Work lamps on a firefighting robot need small mounts that let the beam be aimed. Each robot has three, so 300 a year.

- Mounting faces: one M6 thread for each lamp, two on a sloping deck and one on an upright wall, which is round with a radius of 130 mm.
- The lamp has a lug 30 mm wide with a 6.6 mm cross hole. The lug reaches up to 13 mm from the hole's axis toward the mount.
- This pivot stands 22 mm from the mounting face.
- Beyond the lug, the lamp's 92 mm wide body comes within 13 mm of the pivot's axis, and must pass the mount when tilted.
- Lamp: 0.4 kg, centred about 45 mm from the pivot; shocks of about 70 m/s².
- Both turning and tilting must be adjustable with hand tools.
- Hose water, heat and knocks.

A fork bent from sheet does this with two bends. I use 3 mm DC01, laser cut and painted: it bends without cracking and can be straightened after a knock.

The fork is 30 mm wide inside, to clamp the lamp's lug with one cross bolt, which sets the tilt. A single 6.6 mm hole in the base lets the whole fork turn on its screw before that is tightened. To turn it again later, the cross bolt and the lamp come off first, since the lug leaves no room for a key above the screw. The same piece therefore fits the deck and the wall. On the round wall its flat base bears along one upright line, with gaps of up to 0.6 mm toward the bends.

With the pivot 22 mm up and a 3 mm base, 19 mm remains below it. A low button head fits there, and the lug still swings past.

The legs are 22 mm wide and end 11 mm beyond the pivot. Square corners would reach 15.6 mm from its axis and hit the lamp's body at 13, so I round them by 10 mm, which brings them to 11.4.

A shock of 28 N, some 64 mm above the base, gives 1.8 N m; even one leg alone would see only about 55 MPa. On the round wall, with some 5 kN in the screw, the same moment shifts the line of contact by only 0.4 mm, so the fork stays put.

CAD program (CadQuery, mm):

```python
"""Lamp bracket."""

import cadquery as cq

FREE = {3: 3.4, 4: 4.5, 5: 5.5, 6: 6.6, 8: 9, 10: 11, 12: 13.5}  # ISO 273 clearance holes
LAMP_PIVOT = 22
LAMP_FORK = 30


def channel(length, width, height, thickness, radius):
    """A bent U along x that stands on z = 0; width is outside."""
    inside = (
        cq.Workplane("XY", origin=(0, 0, thickness))
        .box(length, width - 2 * thickness, height - thickness, centered=(True, True, False))
        .edges("|X and <Z").fillet(radius)
    )
    return (
        cq.Workplane("XY")
        .box(length, width, height, centered=(True, True, False))
        .edges("|X and <Z").fillet(radius + thickness)
        .cut(inside)
    )


def make_lamp_bracket():
    width = LAMP_FORK + 6
    base_hole = cq.Workplane("XY").circle(FREE[6] / 2).extrude(LAMP_PIVOT / 2, both=True)
    pivot_hole = cq.Workplane("XZ", origin=(0, 0, LAMP_PIVOT)).circle(FREE[6] / 2).extrude(width, both=True)
    return (
        channel(22, width, LAMP_PIVOT + 11, 3, 3)
        .edges("|Y and >Z").fillet(10)
        .cut(base_hole)
        .cut(pivot_hole)
    )


result = make_lamp_bracket()
```
